Please design the link for a chain that holds a vehicle engine under a support beam. We need 250,000 a year, all alike, 25 to a strand.

Datum is the link's centre, with the pull along x. At x = +12 and -12 mm it bears on its neighbours. Each neighbour is another of these links, turned a quarter turn about the pull line. They must swing freely. In the end links a 10 mm pin, square to the link's plane, replaces one neighbour and bears at the same point.

Edgewise, the link drops into a slot 10 mm wide and 40 mm deep. Turned a quarter turn about the pull line, it must not pass: its end rests on the slot's edges.

Working pull is 19.6 kN. Every link sees a proof pull of at least 50.3 kN and must not break below 80.4 kN; it should stretch first. Expect oil, damp, knocks, and -20 to 150 °C.

The slot caps the thickness and the 80.4 kN sets the least steel. Two legs of 8 mm wire have 100.5 mm²; at the 800 MPa of grade 8 chain that is 80.4 kN, just what is asked. Wire of 7 mm would give only 61.6 kN.

I choose 23MnNiMoCr5-4 wire, bent cold while annealed, closed round its neighbour and butt welded. It is then hardened and tempered for toughness, and finished in black phosphate and oil.

The bearing points fix 24 mm inside. The inside width is 12.5 mm, so the crown's 6.25 mm radius lets the 10 mm pin seat fully. Outside, the link is 28.7 mm wide and cannot pass the slot when turned across it.

The weld sits in the middle of an 11.5 mm straight leg, clear of both crowns. Its trimmed band is 4 mm long and 8.4 mm across, with chamfered edges, and still passes the slot. The three trimming grooves are 0.15 mm deep in a band 0.2 mm proud, so they never cut the wire's own section.

The part in OpenSCAD (millimetres):

```openscad
// Link. A closed loop of round wire, long along x, butt welded in the middle of its +y leg.

$fn = 96;

WIRE = 8;
PITCH = 24; // inside length
INNER_WIDTH = 12.5;
WELD_D = 8.4; // the band left when the weld's burr is shaved off
WELD_LENGTH = 4;
WELD_EDGE = 0.15; // chamfer where the band runs out
MARKS = 3; // grooves that the trimming tool leaves across the outside of the band
MARK_PITCH = 1;
MARK_R = 0.3;
MARK_DEPTH = 0.15; // less than the band stands proud, so the wire keeps its full section
BEND_R = (INNER_WIDTH + WIRE) / 2; // centre line of a crown
LEG = PITCH - INNER_WIDTH; // straight between the crowns
eps = 0.01;

// One leg and the crown that follows it
module half_link() {
    translate([0, BEND_R, 0])
        rotate([0, 90, 0])
            cylinder(d = WIRE, h = LEG + 2 * eps, center = true);
    translate([LEG / 2, 0, 0])
        rotate(-90)
            rotate_extrude(angle = 180)
                translate([BEND_R, 0])
                    circle(d = WIRE);
}

// Weld band
module band() {
    translate([0, BEND_R, 0])
        rotate([0, 90, 0])
            hull() {
                cylinder(d = WELD_D, h = WELD_LENGTH - 2 * WELD_EDGE, center = true);
                cylinder(d = WELD_D - 2 * WELD_EDGE, h = WELD_LENGTH, center = true);
            }
}

// Trimming marks
module marks() {
    for (i = [0 : MARKS - 1])
        translate([(i - (MARKS - 1) / 2) * MARK_PITCH, BEND_R + WELD_D / 2 - MARK_DEPTH + MARK_R, 0])
            cylinder(r = MARK_R, h = WIRE, center = true);
}

difference() {
    union() {
        for (a = [0, 180])
            rotate(a)
                half_link();
        band();
    }
    marks();
}
```
